Wet sleeves travel over open sample plates, and this part catches what drips from them. It swings on an arm. Datum: the arm's pivot, x across, y away from the table.

- In use it must cover a field 68.4 wide in x and 104.4 long in y, centred at (−92, −92).
- From rest it swings 63° clockwise, seen from above, to that place.
- At rest it must stay at x above −35.3, clear of the comb holder, and within a clear cover of radius 264 about the table's axis at (−92, −279), except in a wall's slot at 59 to 82° about it.
- The arm has two M3 threads at (10, −14) and (31, −14) in its own axes, which at rest are turned 18° clockwise.
- Tips pass 14 mm above the arm's face; plates lie 18 mm below it.
- Buffers, ethanol, frequent wiping. 400 a year.

The two positions draw the outline between them. In use the sheet must reach past the outermost tips, and it does so by about 2.5 mm. At rest its inner corner stays 4 mm from the comb holder, and its outer edge is an arc of about 258 mm radius round the table's axis, 6 mm inside the cover. A rectangle large enough for the tips would waste room at the corners.

It is flat stainless sheet, 1.21 thick, laser cut and passivated, with no bend or rim where residue could gather. It weighs about 0.12 kg and sags less than 1 mm at its far end, little beside the 18 mm below it. Corners are rounded to 3 mm for the hand that wipes it.

A narrow neck leads to the pivot, with two 3.4 holes for the arm's screws. Being flat, it holds drops only as a film, so it needs wiping between runs.

The part in CadQuery (millimetres):

```python
"""Drip shield, in the arm's own axes (at rest 18° clockwise from the brief's): pivot at the origin, arm's face at z = 0."""

import cadquery as cq

SHIELD_T = 1.21
SHIELD = [(10, -132), (129, -151), (141, -79), (88, -52), (37, -39), (37, -9), (4, -9), (4, -40)]
SHIELD_SCREWS = [(10, -14), (31, -14)]
CLEAR = {2.5: 2.9, 3: 3.4, 4: 4.5, 5: 5.5}  # clearance holes

result = (
    cq.Workplane("XY")
    .polyline(SHIELD[4:] + SHIELD[:3])
    .threePointArc(SHIELD[3], SHIELD[4])
    .close()
    .extrude(SHIELD_T)
    .edges("|Z")
    .fillet(3)
    .faces(">Z")
    .workplane(origin=(0, 0, 0))
    .pushPoints(SHIELD_SCREWS)
    .hole(CLEAR[3])
)
```
